In a four-dial lock, this part senses the code and lets the release slide move. Sizes in mm from the body's bottom centre, x right, y up.

1. It passes through four sleeves with 2.84 bores. Each opens to 5.0 above a ledge, at y=10.1, 17.8, 25.5 and 33.2. A 1.8 wide keyway through each ledge, 2.5 in radius, faces +x at the right code.
2. The slide's heel, a face at 28° rising to the right from (-0.35,44.9), moves 3 right and must push the bolt down. A wrong code must stop the slide within 0.8.
3. The head works in a bulkhead, y=43.3 to 44.5, through an opening 4.64 by 5.24 deep from x=-1.22, and must not turn.
4. A spring, 5.3 inside and 6.2 outside, pushes it up from the sleeves; its upper end is at y=42.1. The sleeves can rise to y=38.4.
5. The lower end, at y=3.6, stops a reset button.
6. Wrong-code load: 94 N on one ledge. 200,000 a year.

One zinc die-casting carries the shaft, four lugs, collar and ramp in fixed relation, with nothing to assemble. All the lugs point the same way and lie in the parting plane.

The shaft is 2.6 mm. Each lug is 1.6 mm wide and 2.3 mm in radius, which clears the keyway, and hangs 0.35 mm above its ledge. A wrong code therefore stops the slide after 0.35 / tan 28° = 0.66 mm. One digit off, about 0.8 mm² touches, and 94 N makes about 120 MPa.

The ramp matches the 28° heel, so a full stroke lowers the bolt 1.6 mm. Its foot is flush with the bulkhead, and its 4.4 x 5 mm section cannot turn in the opening.

The 7.6 x 6.8 mm collar takes the spring and stops under the bulkhead. A 5 mm boss centres the spring and ends at 38.8 mm, just clear of the lifted sleeves.

CAD program (CadQuery, mm):

```python
"""Bolt."""

from math import radians, tan
import cadquery as cq

RIB = 1.2
RIB_DRAFT = 0.6
BULKHEAD = 44.5
DIAL_W = 3.9
PITCH = 7.7
DIALS = [PITCH * k for k in (1, 2, 3, 4)]
SLEEVE_D, SLEEVE_BORE, LEDGE, SLEEVE_BELOW = 6.8, 5, 4.7, 0.35
SLEEVES = [y - DIAL_W / 2 - SLEEVE_BELOW for y in DIALS]
SHAFT_D, BOLT_TIP = 2.6, 3.6
LUG_W = 1.6
LUG_L = 2.3
LUG_R = 2.3
LUG_GAP = 0.35
LUG_LEAD = 0.15
COLLAR_W, COLLAR_T, BOSS_L = 7.6, 1.2, 3.3
COLLAR_Y = BULKHEAD - RIB - COLLAR_T
RAMP_FROM, RAMP_TO, RAMP_TOP, RAMP_T, RAMP_ANGLE = -1.1, 3.3, 46.7, 5, 28  # its foot lies flush with the bulkhead
RAMP_SLOPE = tan(radians(RAMP_ANGLE))


def rod(d, start, end):
    """A cylinder along Y, in the parting plane."""
    return cq.Workplane("XZ", origin=(0, start, 0)).circle(d / 2).extrude(start - end)


def ramp_x(y):
    """Where the ramp's face, and the heel on it, reach that height."""
    return RAMP_FROM + (y - BULKHEAD) / RAMP_SLOPE


bolt = rod(SHAFT_D, BOLT_TIP, COLLAR_Y).faces("<Y").edges().chamfer(0.3)

# it stands over a sleeve's ledge, and passes only through its keyway
lug = (
    cq.Workplane("XY")
    .box(2 * LUG_R, LUG_L, LUG_W, centered=(False, False, True))
    .edges("|X and <Y")
    .chamfer(LUG_LEAD)
    .intersect(rod(2 * LUG_R, 0, LUG_L))
)
for y in SLEEVES:
    bolt = bolt.union(lug.translate((0, y + LEDGE + LUG_GAP, 0)))

bolt = bolt.union(rod(SLEEVE_BORE, COLLAR_Y - BOSS_L, COLLAR_Y + 0.1))  # centres the spring

collar = (
    cq.Workplane("XY", origin=(0, COLLAR_Y + COLLAR_T / 2, 0))
    .rect(COLLAR_W, COLLAR_T)
    .extrude(SLEEVE_D / 2, taper=RIB_DRAFT)
    .faces(">Z")
    .edges()
    .chamfer(0.3)
)

# the ramp that the slide's heel presses down
ramp = (
    cq.Workplane("XY")
    .polyline(
        [
            (RAMP_FROM, COLLAR_Y),
            (RAMP_TO, COLLAR_Y),
            (RAMP_TO, RAMP_TOP),
            (ramp_x(RAMP_TOP), RAMP_TOP),
            (RAMP_FROM, BULKHEAD),
        ]
    )
    .close()
    .extrude(RAMP_T / 2, taper=RIB_DRAFT)
)

head = collar.union(ramp).mirror("XY", union=True)

result = bolt.union(head)
```
